Between samples, the face of a syringe port has to stay clean. Design the cap for it. It need not seal, as a valve inside does that.

The port is a luer hub, 6.7 mm across, with two lugs at its mouth: 7.78 mm across, 3 mm wide, 1.1 mm thick. The valve's face is flush with the mouth. From 5.5 mm below the mouth, the hub thickens to 7.6 mm across. Further down, 9.7 mm below the mouth, a flange 12.5 mm across limits the cap's length. The cap should hold on the lugs and come off in little more than a turn, in wet gloves. It must not stand out beyond the flange. It is wiped with ethanol and gamma irradiated with the rest of the product; 20,000 are needed a year.

Lugs on the hub suggest a screw cap. The bore is 8 mm, just over the lugs, and takes a two-start thread with a lead of 4.8 mm. The thread runs only 5.5 mm down from the roof, as its crests would jam on the thicker hub below; the rest of the bore stays plain. The cap thus frees in 5.5 / 4.8 = 1.15 turns. The thread meets only lugs, never a full mating thread, so its exact lead matters little.

The roof seats on the hub's mouth. The skirt therefore ends 9.4 mm below it, 0.3 mm short of the flange, and can't touch down first.

The body is 11 mm across with eight ribs that stand 0.6 mm proud. That gives wet gloves a hold and makes 12.2 mm overall, within the flange's 12.5 mm.

It is injection moulded in polycarbonate with an unscrewing core. The top is recessed by 1.3 mm, which leaves a roof of 1.3 mm beside a 1.5 mm wall, so the part cools evenly.

The part in build123d (millimetres):

```python
"""Valve cap. Its lock thread, not drawn here, runs on the port's lugs until its roof seats on the mouth, at z = PORT_Z."""

from math import radians, tan
from build123d import *

DRAFT = 0.6
SLOPE = tan(radians(DRAFT))
UP = (Align.CENTER, Align.CENTER, Align.MIN)
LOCK_D = 8
WELD_Z, PORT_Z, PORT_FLANGE = 20, 31, 1.3
DUST_D, DUST_L, DUST_RIBS, DUST_Z = 11, 12, 8, WELD_Z + PORT_FLANGE + 0.3


def outline(corners):
    """A face from corners (x, y) or (x, y, radius)."""
    with BuildLine() as rim:
        FilletPolyline([c[:2] for c in corners], radius=[c[2] if len(c) > 2 else 0 for c in corners], close=True)
    face = Face(rim.wire())
    return face if face.normal_at().Z > 0 else -face


def turned(corners, arc=360):
    """A solid round z from corners (r, z) or (r, z, radius)."""
    with BuildPart() as part:
        with BuildSketch(Plane.XZ):
            add(outline(corners))
        revolve(revolution_arc=arc)
    return part.part


r, foot = DUST_D / 2, DUST_Z
with BuildPart() as cap:
    add(turned([(0, PORT_Z), (LOCK_D / 2, PORT_Z), (LOCK_D / 2, foot), (r, foot), (r - DUST_L * SLOPE, foot + DUST_L, 0.4),
                (LOCK_D / 2, foot + DUST_L), (LOCK_D / 2 - 0.1, PORT_Z + 1.3), (0, PORT_Z + 1.3)]))
    with Locations((0, 0, foot)), PolarLocations(r - 0.3, DUST_RIBS):
        Cone(0.9, 0.9 - DUST_L * SLOPE, DUST_L - 1, align=UP)

result = cap.part
```
